A gear wheel with tapered teeth is screwed to a flange on its axle. Moving the wheel along the axle sets how deep the taper engages, and a spacer between the two fixes that place. The fitter measures each gear set and picks the spacer to suit.

- Gap to fill: from nothing to 4 mm, usually 2 mm, in steps no larger than 0.25 mm.
- Flange: 140 mm across, with a 1.5 mm chamfer that leaves a flat face 137 mm across, and a 100 mm pilot standing through it.
- Ten equal places on a 120 mm circle: nine M8 screws, each pulling 28 kN, and one 8 mm pin.
- Torque through the joint: 1,100 N m.
- It lies in gear oil.

Each robot has two such joints, so 3,000 spacers are used a year.

A flat ring does the job, and cold-rolled sheet already comes flat and in even thicknesses. Laser cutting makes every thickness from the same drawing, in steps of 0.25 mm; the usual one is 2 mm. Such sheet ends at 3 mm, so a wider gap takes two rings: 4 mm is two of 2 mm. Tumbling removes the burrs, which would hold the faces apart.

The ring runs from 101 to 139 mm across. That clears the pilot by 0.5 mm all round and reaches 1 mm over the flange's chamfer, so nearly the whole face bears. Nine screws press it with 252 kN on about 6,100 mm², or 41 MPa, which soft steel takes without creeping. Friction then carries 252 kN x 0.12 x 0.06 m = 1,800 N m, well above the 1,100 needed.

All ten holes are 9 mm. The pin passes through any of them with room to spare, so the ring fits whichever way it is turned.

The part in build123d (millimetres):

```python
"""Main wheel shim."""

import math
from collections import namedtuple
from build123d import *

def polar(radius, angle, about=(0, 0)):
    return (about[0] + radius * math.cos(math.radians(angle)), about[1] + radius * math.sin(math.radians(angle)))


def circle_of(count, diameter, start=0, about=(0, 0)):
    return [polar(diameter / 2, start + 360 * k / count, about) for k in range(count)]


def belt_corners(circles, grow=0):
    """For each circle (x, y, r) of an anticlockwise outline: the start, middle and end of its arc. A negative r is a hollow corner."""
    circles = [(x, y, r + grow) for x, y, r in circles]
    outward = [math.degrees(math.atan2(b[1] - a[1], b[0] - a[0]) - math.acos((a[2] - b[2]) / math.dist(a[:2], b[:2]))) for a, b in zip(circles, circles[1:] + circles[:1])]
    sweeps = [(outward[k] - outward[k - 1]) % math.copysign(360, c[2]) for k, c in enumerate(circles)]
    return [[polar(c[2], outward[k - 1] + share * sweeps[k], c[:2]) for share in (0, 0.5, 1)] for k, c in enumerate(circles)]


def belt(circles, grow=0):
    """The outline that a belt takes round these circles."""
    if len(circles) == 1:
        return Wire.make_circle(circles[0][2] + grow, Plane((*circles[0][:2], 0)))
    arcs = belt_corners(circles, grow)
    return Wire([edge for a, b in zip(arcs, arcs[1:] + arcs[:1]) for edge in (Edge.make_three_point_arc(*a), Edge.make_line(a[2], b[0]))])


Turned = namedtuple("Turned", "start outside inside chamfer taper", defaults=[(), 0.5, 0])


class Gear(namedtuple("Gear", "module teeth shift topped", defaults=[0, 0])):
    """topped: so many modules are turned off the tips."""

    @property
    def tip(self):
        return round(self.module * (self.teeth + 2 * (1 + self.shift - self.topped)), 2)

    def centres(self, other):
        return self.module * (self.teeth + other.teeth) / 2

    def half_tooth(self, radius, backlash):
        """Half the angle that a tooth takes at this radius, in degrees."""
        pressure = math.radians(20)
        there = math.acos(min(self.module * self.teeth / 2 * math.cos(pressure) / radius, 1))
        thickness = math.pi / 2 + 2 * self.shift * math.tan(pressure) - backlash / self.module
        return math.degrees(thickness / self.teeth + math.tan(pressure) - pressure - math.tan(there) + there)

    def meshing(self, other, phase, direction):
        """How far this gear is turned to mesh with another, which is turned by phase and sees it in that direction."""
        return direction + 180 - (180 - (direction - phase) * other.teeth) / self.teeth


Key = namedtuple("Key", "width length sunk proud")  # DIN 6885 A; depths in shaft and hub
Motor = namedtuple("Motor", "square corner length spigot circle screw stub stub_length bore bore_depth watts torque amps brake_amps grams")
MAIN_MOTOR = Motor(90, 116, 165, 80, 100, 8, 19, 22, 10, 22, 1200, 4.2, 4.5, 0.5, 4700)
ELBOW_MOTOR = Motor(80, 104, 115, 50, 90, 5, 14, 18, 7, 16, 550, 1.7, 2.2, 0.35, 2500)
SLIP = 0.03
SHIM = 1


def over(d):
    """A journal that a bearing's ring is pressed on."""
    return round(d + 0.01 + (d / 3000 if d >= 30 else 0), 2)


MAIN_BEARING = (90, 125, 23)
ELBOW_BEARING = (60, 85, 17)
ELBOW_TAIL_BEARING = (30, 55, 17)
MAIN_SEAL = (90, 110, 12)
ELBOW_SEAL = (60, 80, 8)
Drive = namedtuple("Drive", "name motor motor_pinion first pinion wheel key seam front_bearing cone tail_bearing tail seal shaft spring "
                            "teeth_from first_from first_to floor motor_face flange_to wheel_shim wheel_from wheel_to bolts wheel_bolts")
Shaft = namedtuple("Shaft", "bearings start shoulder end")
Spring = namedtuple("Spring", "outside wire coils free fitted plunger")
Bolts = namedtuple("Bolts", "places circle screw dowel dowels", defaults=[2])
MAIN = Drive("Main", MAIN_MOTOR, Gear(1, 12, 0.4), Gear(1, 158, -0.4), Gear(2, 12, 0.4, 0.15), Gear(2, 120, -0.4), Key(6, 14, 3.5, 2.8),
             seam=43, front_bearing=MAIN_BEARING, cone=42, tail_bearing=MAIN_BEARING, tail=102, seal=MAIN_SEAL,
             shaft=Shaft(("NU204", "NU203"), 28, 104, 116), spring=Spring(8, 1.1, 12, 36.5, 20, 16),
             teeth_from=42, first_from=83, first_to=98, floor=104, motor_face=126, flange_to=56, wheel_shim=2, wheel_from=46, wheel_to=79,
             bolts=Bolts(10, 70, 10, 8), wheel_bolts=Bolts(10, 120, 8, 8, 1))
ELBOW = Drive("Elbow", ELBOW_MOTOR, Gear(0.7, 12, 0.4), Gear(0.7, 154, -0.4), Gear(1.5, 12, 0.4, 0.15), Gear(1.5, 96, -0.4), Key(5, 10, 3, 2.3),
              seam=30, front_bearing=ELBOW_BEARING, cone=30, tail_bearing=ELBOW_TAIL_BEARING, tail=74, seal=ELBOW_SEAL,
              shaft=Shaft(("HK1512", "HK1412"), 15.5, 74, 89.5), spring=Spring(5, 0.7, 13, 25.5, 15, 12),
              teeth_from=31, first_from=63, first_to=73, floor=77, motor_face=95, flange_to=42, wheel_shim=1.5, wheel_from=33, wheel_to=60,
              bolts=Bolts(8, 42, 8, 6), wheel_bolts=Bolts(10, 74, 6, 6, 1))
CABLE_BORE = 50
TRACK_RELIEF = 0.1  # an axle's seal track is thinner than the bearing that passes over it
AXLES = {"Main": Turned(0, [(90 - TRACK_RELIEF, 18), (over(90), MAIN.cone + SHIM), (100, 44), (140, MAIN.flange_to), (100 - SLIP, MAIN.tail), (over(90), 125), (80, 140)],
                        [(CABLE_BORE, 140)], 1.5),
         "Elbow": Turned(0, [(60 - TRACK_RELIEF, 12), (over(60), ELBOW.cone + SHIM), (66, 32), (92, ELBOW.flange_to), (56 - SLIP, ELBOW.wheel_to), (36, ELBOW.tail), (over(30), 90)],
                         [(20, 60), (0, 90)], 1)}


def clear(screw):
    return {3: 3.4, 4: 4.5, 5: 5.5, 6: 6.6, 8: 9, 10: 11, 12: 13.5, 16: 18}[screw]


def wheel_shape(drive):
    flange, pilot = (AXLES[drive.name].outside[k][0] for k in (3, 4))
    return Turned(drive.wheel_from, [(drive.wheel.tip, drive.wheel_to)], [(flange + 2, drive.flange_to + drive.wheel_shim), (pilot + SLIP, drive.wheel_to)], 0)


def flat_piece(outline, holes, d, thickness, grow=0, window=None):
    """A flat piece with holes, and with an opening if a window is given."""
    with BuildPart() as piece:
        with BuildSketch():
            add(Face(belt(outline, grow)))
            if window:
                add(Face(belt(outline, window)), mode=Mode.SUBTRACT)
            with Locations(*holes):
                Circle(d / 2, mode=Mode.SUBTRACT)
        extrude(amount=thickness)
    return piece.part


drive = MAIN

bolts, pilot = drive.wheel_bolts, wheel_shape(drive).inside[1][0]
half_width = (bolts.circle - pilot - 1) / 2

result = flat_piece([(0, 0, bolts.circle / 2)], circle_of(bolts.places, bolts.circle), clear(bolts.screw), drive.wheel_shim, half_width, -half_width)
```
